- Beam of a painting robot's forearm. Origin: elbow axis; x to the wrist, z up.
- It swings between plates 76 mm apart.
- Inside are two cheeks, 66.55 mm over their outer faces. Their 42 mm bearings enter from outside at the origin.
- Each cheek (x, z): M3 at (43.4, 0.9), (38.3, -20.5), (64.2, -15.4); 4 mm dowels at (33.1, -7.9), (73.9, -17.7); 10 mm pin at (89.5, -21.5).
- A push rod in a 28.6 mm shield tube sweeps the underside up to x = 143.
- Wrist plug: 66.55 mm square, shoulder at x = 567; M3 above and below at x = 561, y ±26.
- M4 fittings: +y side (88, 25), (122, 25); top x = 31, y ±10; underside x = 210, 250.
- Cover: 2.9 mm tapping screws, both sides, x = 390, 495, z = 4.
- Cable grommet, 14 mm: underside (272, -14).
- 225 N across at x = 700. 25 a year.

Cheeks and wrist plug both want a square inside of about 66.6 mm. Drawn 6061 tube of 69.85 x 1.6 mm gives 66.65 mm, and leaves 3 mm to each arm plate. Drawn tube can be some tenths of a millimetre out, and the plug has only 0.1 mm of play, so each plug is milled to fit its own tube. The cheeks are separate, and follow the walls. It is sawn to 602 mm, milled at the elbow end, drilled in one jig and anodised.

The push rod needs a way in, so a 32 mm slot runs from the tail to x = 152. That opens the section, and the worst place is just past the cheeks. There 225 N x 0.6 m = 135 N m on 6.9 cm³ gives about 20 MPa.

Openings of 43 mm let the bearings in and out with the cheeks fixed. The dowel holes are drilled 3.8 mm in the jig, and reamed to 4 mm through tube and cheek together once the cheeks are bonded and screwed in. The pin's hole is 10.2 mm, so that the cheeks alone locate the pin.

A 1.6 mm wall holds little more than two turns of M4 thread, so those fittings get 6 mm holes for rivet nuts.

The model, in build123d:

```python
"""Forearm tube."""

import math
from types import SimpleNamespace
from build123d import *

ARM_PLATE_Z = 505
ARM_PLATE_T = 12.7
ARM_Y, SHOULDER_Z = -170, 680
UPPER_ARM, FOREARM = 575, 650
WAIST_ANGLE, FOREARM_DROOP, HEAD_ANGLE = -98.5, 38.5, 95
ELBOW_OPEN = 90 - FOREARM_DROOP
LARGE = SimpleNamespace(  # waist and shoulder: size 40 flat strain wave gear, 85 mm frameless motor
    name="Large", ratio=160, outer=126, hub=88, spigot=50, spigot_h=3, hub_l=22, hub_screw=8, hub_pcd=70, hub_thread=14,
    front=-7.5, pilot=96, back=-52, case_screw=5, case_screws=8, case_pcd=114, o_ring=(103, 1.5),
    nose=100, nose_z=-47, wave=(-46, -34), wave_hub=(-42.5, -30.5), hub_press=0.06, seal=(35, 42, 4), bearing=(35, 47, 7), inner_ring=38.8, bearing_z=(-55.5, -87.5),
    stator=85, air_gap=52, stator_z=(-79, -57), rotor_z=(-75.5, -60.5), end=-83.5, plate=102, plate_z=-90, screw=3, plate_pcd=92,
    brake=68, brake_z=-101, brake_pcd=58, spacer_pcd=78, board=92, board_z=-109, board_hole=23, cap_z=-122.6, rings=(38, 50),
    bore=29, tube=25, passage=22, tube_bearing=(25, 32, 4), tube_ring=27.4, tube_seal=(25, 32, 4),
    port_d=8, port_z=-115.5, lead=3.5, core=2, lead_pcd=76, inlet="socket", terminals=(0,), terminal_r=38, wire=(2.15, 6), brake_lead=255, socket=(39.5, 247))
SMALL = SimpleNamespace(  # wrist: size 17 flat strain wave gear, 50 mm frameless motor
    name="Small", ratio=100, outer=64, hub=42, spigot=15, spigot_h=2, hub_l=13, hub_screw=4, hub_pcd=24, hub_thread=8,
    front=-7, pilot=46, back=-26.5, case_screw=3, case_screws=6, case_pcd=56, o_ring=(48, 1),
    nose=44, nose_z=-24, wave=(-23, -17), wave_hub=(-20.5, -14.5), hub_press=0.04, seal=(15, 21, 3), bearing=(15, 24, 5), inner_ring=17.9, bearing_z=(-30.5, -53),
    stator=50, air_gap=30, stator_z=(-47.5, -31.5), rotor_z=(-44.5, -34.5), end=-50.5, plate=64, plate_z=-55.5, screw=2.5, plate_pcd=55,
    brake=37, brake_z=-65.5, brake_pcd=31, spacer_pcd=44, board=56, board_z=-73.5, board_hole=9.5, cap_z=-99.1, rings=(18.5, 25.5),
    bore=10.5, tube=8, passage=5.8, tube_bearing=(8, 12, 3.5), tube_ring=9.4, tube_seal=(8, 12, 3),
    port_d=13, port_z=-82, lead=2.5, core=1.6, lead_pcd=44, inlet="port bush", terminals=(0, 120), terminal_r=23, wire=(1.75, 5.4), brake_lead=268, socket=(22.5, 238))
SIDE_GAP = 76
SHOULDER_FACE = SIDE_GAP / 2 - LARGE.front
WAIST_FACE = ARM_PLATE_Z - ARM_PLATE_T - LARGE.front
PIN_D = 10
LEVER, LEVER_DROP = 92, 13.5  # the drop gives both ends of the elbow's range a like lever
ELBOW_BEARING = (15, 42, 13)
CHEEK_SCREWS = [(42, 11), (42, -11), (66, 0)]
CHEEK_DOWELS = [(34, 0), (76, 0)]
TUBE_W, TUBE_WALL, TUBE_TAIL = 69.85, 1.6, -35
TUBE_SLOT_W, TUBE_SLOT_END = 32, 152
COVER_SCREW_X, COVER_SCREW_Z = (390, 495), 4
BRIDGE_SCREW = (31, 18)
BRIDGE_SCREW_Y = 10
HOSE_CLAMP_X = (88, 122)
HOSE_CLAMP_Z = 25
GUIDE_X = 230
GUIDE_Y = (-12, 34)
TUBE_GROMMET, RIVET_NUT = (272, -14), (6, 10)
BRACKET_RISE = 46
BRACKET_REACH = 29
WRIST_FACE = FOREARM - BRACKET_RISE
WRIST_NECK_L = 27
WRIST_COLLAR_T = 3
WRIST_COLLAR_Z = SMALL.front - WRIST_NECK_L - WRIST_COLLAR_T
TUBE_END = WRIST_FACE + WRIST_COLLAR_Z
PLUG_L, PLUG_SCREW_Y = 12, 26
METRIC = {2.5: (0.45, 2.9, 2, 4.5, 4.7, 5.6), 3: (0.5, 3.4, 2.5, 5.5, 5.7, 6.72), 4: (0.7, 4.5, 3, 7, 7.6, 8.96), 5: (0.8, 5.5, 4, 8.5, 9.5, 11.2),
          6: (1, 6.6, 5, 10, 10.5, 13.44), 8: (1.25, 9, 6, 13, 14, 17.92), 10: (1.5, 11, 8, 16, 17.5, 22.4)}
TAPPING_PILOT = 2.3
SUB = Mode.SUBTRACT
CENTRE = ((0, 0),)


def sin(degrees):
    return math.sin(math.radians(degrees))


def cos(degrees):
    return math.cos(math.radians(degrees))


def clearance(d):
    return METRIC[d][1]


def rectangle(u0, u1, v0, v1, r=0):
    with BuildSketch() as sketch:
        with Locations(((u0 + u1) / 2, (v0 + v1) / 2)):
            RectangleRounded(u1 - u0, v1 - v0, r) if r else Rectangle(u1 - u0, v1 - v0)
    return sketch.sketch


def prism(sketch, start, end, axis="z", mode=Mode.ADD):
    plane = {"x": Plane.YZ.offset(start), "y": Plane.XZ.offset(-start), "z": Plane.XY.offset(start)}[axis]
    extrude(plane * sketch, end - start, dir=[float(axis == a) for a in "xyz"], mode=mode)


def block(x0, x1, y0, y1, z0, z1, r=0, axis="z", mode=Mode.ADD):
    """A cuboid whose four edges along the axis have the radius r."""
    sides = {"x": (y0, y1, z0, z1, x0, x1), "y": (x0, x1, z0, z1, y0, y1), "z": (x0, x1, y0, y1, z0, z1)}[axis]
    prism(rectangle(*sides[:4], r), *sides[4:], axis, mode)


def rod(d, start, end, at=CENTRE, axis="z", mode=Mode.ADD):
    with BuildSketch() as sketch:
        with Locations(*at):
            Circle(d / 2)
    prism(sketch.sketch, start, end, axis, mode)


def bore(d, start, end, at=CENTRE, axis="z"):
    rod(d, start, end, at, axis, SUB)


def box_section(width, wall, start, end, axis="z"):
    """Square tube with slightly rounded corners."""
    half = width / 2
    prism(rectangle(-half, half, -half, half, wall), start, end, axis)
    prism(rectangle(wall - half, half - wall, wall - half, half - wall), start, end, axis, SUB)


GROMMET_HOLE = 14
TUBE_INSIDE = TUBE_W / 2 - TUBE_WALL
ROD_PIN = (LEVER * cos(LEVER_DROP), -LEVER * sin(LEVER_DROP))
CHEEK_SCREW_SPOTS, CHEEK_DOWEL_SPOTS = ([(u * cos(LEVER_DROP) + v * sin(LEVER_DROP), v * cos(LEVER_DROP) - u * sin(LEVER_DROP)) for u, v in holes] for holes in (CHEEK_SCREWS, CHEEK_DOWELS))
BRIDGE_SPOTS, CLAMP_SPOTS = [(BRIDGE_SCREW[0], way * BRIDGE_SCREW_Y) for way in (1, -1)], [(x, HOSE_CLAMP_Z) for x in HOSE_CLAMP_X]
GUIDE_SPOTS = [(GUIDE_X + way * 20, GUIDE_Y[0] + 12) for way in (1, -1)]
PLUG_SCREW_SPOTS = [(TUBE_END - PLUG_L / 2, way * PLUG_SCREW_Y) for way in (1, -1)]
ARM = Pos(0, ARM_Y, SHOULDER_Z) * Rot(0, 0, WAIST_ANGLE)
PEDESTAL = ARM * Pos(0, 0, WAIST_FACE - SHOULDER_Z)
SHOULDER = ARM * Pos(0, SHOULDER_FACE, 0) * Rot(-90, 0, 0) * Rot(0, 0, 180)
ELBOW = ARM * Pos(0, 0, UPPER_ARM)
FORE = ELBOW * Rot(0, FOREARM_DROOP, 0)
NEXT_UNIT = Pos(BRACKET_REACH, 0, BRACKET_RISE) * Rot(0, 90, 0)
WRIST_PLATE = FORE * Pos(WRIST_FACE, 0, 0) * Rot(0, 90, 0)
ROLL = WRIST_PLATE * Rot(0, 0, 45)
FIRST_BRACKET = WRIST_PLATE * Rot(0, 0, -90)
PITCH = FIRST_BRACKET * NEXT_UNIT
SECOND_BRACKET = PITCH * Rot(0, 0, -ELBOW_OPEN)
TURN = SECOND_BRACKET * NEXT_UNIT * Rot(0, 0, -60)
WRIST = FORE * Pos(FOREARM, 0, 0) * Rot(0, -FOREARM_DROOP, 0)
HEAD = WRIST * Pos(0, -BRACKET_REACH - BRACKET_RISE, 0) * Rot(0, 0, HEAD_ANGLE)
FLANGE = HEAD * Pos(0, 0, BRACKET_REACH)
LARGE.units, LARGE.outputs = [Pos(0, ARM_Y, WAIST_FACE) * Rot(0, 0, 90), SHOULDER], [PEDESTAL, SHOULDER]
SMALL.units, SMALL.outputs = [ROLL, PITCH, TURN], [FIRST_BRACKET, SECOND_BRACKET, FLANGE]
LARGE.joints, SMALL.joints = ["waist", "shoulder"], ["wrist roll", "wrist pitch", "gun turn"]

half = TUBE_W / 2
with BuildPart() as part:
    box_section(TUBE_W, TUBE_WALL, TUBE_TAIL, TUBE_END, "x")
    block(TUBE_TAIL - 20, TUBE_SLOT_END, -TUBE_SLOT_W / 2, TUBE_SLOT_W / 2, -half, -TUBE_INSIDE, 10, mode=SUB)
    bore(ELBOW_BEARING[1] + 1, -half, half, axis="y")
    bore(PIN_D + 0.2, -half, half, [ROD_PIN], "y")
    bore(clearance(3), -half, half, CHEEK_SCREW_SPOTS, "y")
    bore(clearance(3), -half, half, PLUG_SCREW_SPOTS)
    bore(4, -half, half, CHEEK_DOWEL_SPOTS, "y")
    bore(TAPPING_PILOT, -half, half, [(x, COVER_SCREW_Z) for x in COVER_SCREW_X], "y")
    bore(RIVET_NUT[0], 0, half, CLAMP_SPOTS, "y")
    bore(RIVET_NUT[0], 0, half, BRIDGE_SPOTS)
    bore(RIVET_NUT[0], -half, 0, GUIDE_SPOTS)
    bore(GROMMET_HOLE, -half, 0, [TUBE_GROMMET])

result = part.part
```
